Please design the lower link of a camera lift on a sewer crawler. A pair of them, one each side, swings up from level and carries the front end of the lift. 300 a year, in sewage.

Origin on the lift shaft's axis, link level. The shaft ends in a hexagon 9.9 across flats and 7.8 mm long, with an M5 thread in its end for a screw and a 15 mm washer. The carrier's pivot pin, 7.96 mm, is 206 mm ahead. Another arm runs parallel above, its lower edge 16 mm over the link's axis at the closest. The crawler's flat aluminium lid lies 38 mm below the shaft's axis.

The drive can put 12 N m into the shaft before its clutch slips; assume that one link may get all of it. The rise has to end at 55.5°, because a gas spring runs out of stroke just beyond.

This is a flat bar with two holes, so it is laser-cut from 8 mm stainless plate, 0.2 more than the hexagon's length, so that the washer clamps the link. The hexagon hole is then broached to 10 across flats, since a laser's edge is too rough for a fit with 0.1 of play. The pin's hole has only 0.04, so it is cut small and reamed to 8.

The bar is 18 mm high with round ends. Beside the hexagon the remaining section sees less than 40 MPa at 12 N m, and the top edge stays 7 mm under the other arm.

The end stop costs no extra piece. A heel grows from the shaft end and points backward while the link is level. At 55.5° its sole lies flat on the lid, 11 to 15 mm behind the axis. At full torque one link may press there alone, with 12/0.013 = 920 N. Over its sole of 4.3 x 8 mm that is about 27 MPa, which aluminium bears easily.

CAD program (build123d, mm):

```python
"""Lower link, drawn lying flat: the shaft's axis is z, ahead is -x and up is +y."""

import math
from build123d import *

DECK = 36
LINK_L = 206
LIFT_RANGE = 55
LOWER = (68, 74)
LIFT_STOP, HEEL_X = LIFT_RANGE + 0.5, (10, 17)  # where the links' heels land on the lid, behind their pivot
ARM_HALF = 28
CHANNEL = 20
LUG_R = 9
PIVOT_D = 8
HEX_AF = 10
CUT = Mode.SUBTRACT


def polar(r, angle, centre=(0, 0)):
    return centre[0] + r * math.cos(math.radians(angle)), centre[1] + r * math.sin(math.radians(angle))


def outline(corners, plane=Plane.XZ):
    """A closed sketch. A third number rounds that corner, or chamfers it if it is negative."""
    with BuildSketch(plane) as sketch:
        Polygon(*(c[:2] for c in corners), align=None)
        for u, v, size in (c for c in corners if len(c) > 2):
            corner = min(sketch.vertices(), key=lambda p: math.hypot(p.X - u, p.Y - v))
            fillet(corner, size) if size > 0 else chamfer(corner, -size)
    return sketch.sketch


# The heel ends the rise before the gas spring does
sole = [(*polar(math.hypot(x, LOWER[1] - DECK), LIFT_STOP + math.degrees(math.atan2(DECK - LOWER[1], x))), 1.5) for x in HEEL_X]
with BuildPart() as p:
    with BuildSketch():
        SlotCenterPoint((-LINK_L / 2, 0), (0, 0), 2 * LUG_R)
        add(outline([(0, -LUG_R), *sole, polar(LUG_R, 66)], Plane.XY))
        RegularPolygon(HEX_AF / 2, 6, major_radius=False, mode=CUT)
        with Locations((-LINK_L, 0)):
            Circle(PIVOT_D / 2, mode=CUT)
    extrude(amount=ARM_HALF - CHANNEL)

result = p.part
```
